- Joins a rover's wheel to its gear and to the hub that carries it, and closes the drive against dust.
- Datum: the hub barrel's end face, z outward.
- Barrel: 80 mm across, 64.98 mm bore, five M3 threads on a 73 mm circle.
- Gear cup: its boss ends at z = 0, with six M4 screws on a 17 mm circle. Its thin diaphragm, 36 mm across, lies 2.3 mm behind and must not be touched. A centring pilot of 9 mm stands out to z = 2.
- Wheel: back face at z = 10, with a 30 mm centring hole 4 mm deep, five holes for 5 mm dowels on a 48 mm circle, and a central M8 screw that reaches back to z = 3.
- A fixed shroud has a 125.4 mm opening; its felt ring, 108 to 122 mm across, presses on the disc at z = 0.
- Torque 20 N m peak; wheel load 262 N, in the plane z = −16.
- Twelve a year.

Every interface is round and must share one axis, so this is a turned part, in 7075-T6 for its threads.

Its plate is 2 mm thick and 124 mm across. That leaves a 0.7 mm gap all round inside the shroud, the first barrier to dust, and gives the felt a flat track.

A 58 mm boss rises to the wheel's face, with a 29.97 mm pilot 3.5 mm high. The pilot centres the wheel and five pressed dowels drive it: 20 N m on a 24 mm radius is 167 N each. The M8 thread therefore only has to clamp. The six M4 threads for the gear are blind, and the pilot above gives them depth.

On the gear's side a spigot 2 mm high centres the disc in the barrel. It is hollow, 40 mm across, so it stays clear of the diaphragm. A 9 mm bore, 2.5 mm deep, takes the gear's pilot.

The part in FreeCAD (millimetres):

```python
"""Hub disc. z points outward; the barrel's end face, the brief's datum, lies at z = 118."""

import FreeCAD as App
import Part
from FreeCAD import Vector
from math import atan2, cos, degrees, radians, sin

TRACK = 750
ARM_Y, DRUM_FACE = 243, 30
HUB_Y = ARM_Y + DRUM_FACE
PITCH = {3: 0.5, 4: 0.7, 5: 0.8, 6: 1, 8: 1.25}
CLEAR = {3: 3.4, 4: 4.5, 5: 5.5}
RING_PRESS = 0.02
PIN_PRESS = 0.02
SPOKES = 5
SPIDER_BACK = 26
WHEEL_PILOT = 30
DOWEL_D = 5
DOWEL_PCD = 48
WHEEL_Z = TRACK / 2 - HUB_Y
MOUNT_Z = WHEEL_Z + SPIDER_BACK
HUB_BEARING = (50, 65, 7)
BARREL_BORE = HUB_BEARING[1] - RING_PRESS
FLEX_PCD = 17
FLEX_ROOM = 40
CLAMP_PILOT = 9
CLAMP_SEAT = 2.5
DISC_D = 124
DISC_Z = 118
DISC_T = 2
DISC_PCD = 73
GEAR_PLAY = 0.005
HUB_DISC = [(FLEX_ROOM, 116, 0.4), (BARREL_BORE - GEAR_PLAY, 116, 0.4), (BARREL_BORE - GEAR_PLAY, DISC_Z, 0), (DISC_D, DISC_Z, 0.3), (DISC_D, DISC_Z + DISC_T, 0.5), (58, DISC_Z + DISC_T, 0),
            (58, MOUNT_Z, 0.5), (WHEEL_PILOT - 0.03, MOUNT_Z, 0), (WHEEL_PILOT - 0.03, MOUNT_Z + 3.5, 0.6), (8, MOUNT_Z + 3.5, 0), (8, DISC_Z + CLAMP_SEAT, 0),
            (CLAMP_PILOT, DISC_Z + CLAMP_SEAT, 0), (CLAMP_PILOT, DISC_Z, 0.3), (FLEX_ROOM, DISC_Z, 0)]


def polar(centre, r, angle):
    return centre[0] + r * cos(radians(angle)), centre[1] + r * sin(radians(angle))


def bearing_of(a, b):
    return degrees(atan2(b[1] - a[1], b[0] - a[0]))


def ring(pcd, count, start=0, centre=(0, 0)):
    return [polar(centre, pcd / 2, start + 360 * k / count) for k in range(count)]


def neighbours(rows):
    return zip([rows[-1], *rows[:-1]], rows, [*rows[1:], rows[0]])


def chamfered(profile):
    """A turned outline as (radius, z), with its chamfers."""
    points = []
    for a, b, c in neighbours([(d / 2, z, chamfer) for d, z, chamfer in profile]):
        points += [polar(b, b[2], bearing_of(b, a)), polar(b, b[2], bearing_of(b, c))] if b[2] else [b[:2]]
    return points


def turn(profile):
    points = [Vector(r, 0, z) for r, z in chamfered(profile)]
    face = Part.Face(Part.makePolygon(points + points[:1]))
    return face.revolve(Vector(0, 0, 0), Vector(0, 0, 1), 360)


def holes(shape, points, d, z0, z1):
    return shape.cut([Part.makeCylinder(d / 2, abs(z1 - z0), Vector(*p, min(z0, z1))) for p in points])


def core_depth(size, depth):
    return depth + 2.5 * PITCH[size]


def taps(shape, points, size, z, depth):
    """Blind threads from the face at z; a negative depth goes down."""
    way = 1 if depth > 0 else -1
    shape = holes(shape, points, size, z, z + depth)
    return holes(shape, points, size - PITCH[size], z, z + way * core_depth(size, abs(depth)))


FLEX_SCREWS = ring(FLEX_PCD, 6)
DISC_SCREWS = ring(DISC_PCD, SPOKES)
DOWELS = ring(DOWEL_PCD, SPOKES)
DOWEL_DEPTH = 6

disc = turn(HUB_DISC)
disc = taps(disc, FLEX_SCREWS, 4, DISC_Z, 8.3)
disc = holes(disc, DISC_SCREWS, CLEAR[3], DISC_Z, DISC_Z + DISC_T)
disc = holes(disc, DOWELS, DOWEL_D - PIN_PRESS, MOUNT_Z - DOWEL_DEPTH, MOUNT_Z)

result = disc
Part.show(result)
```
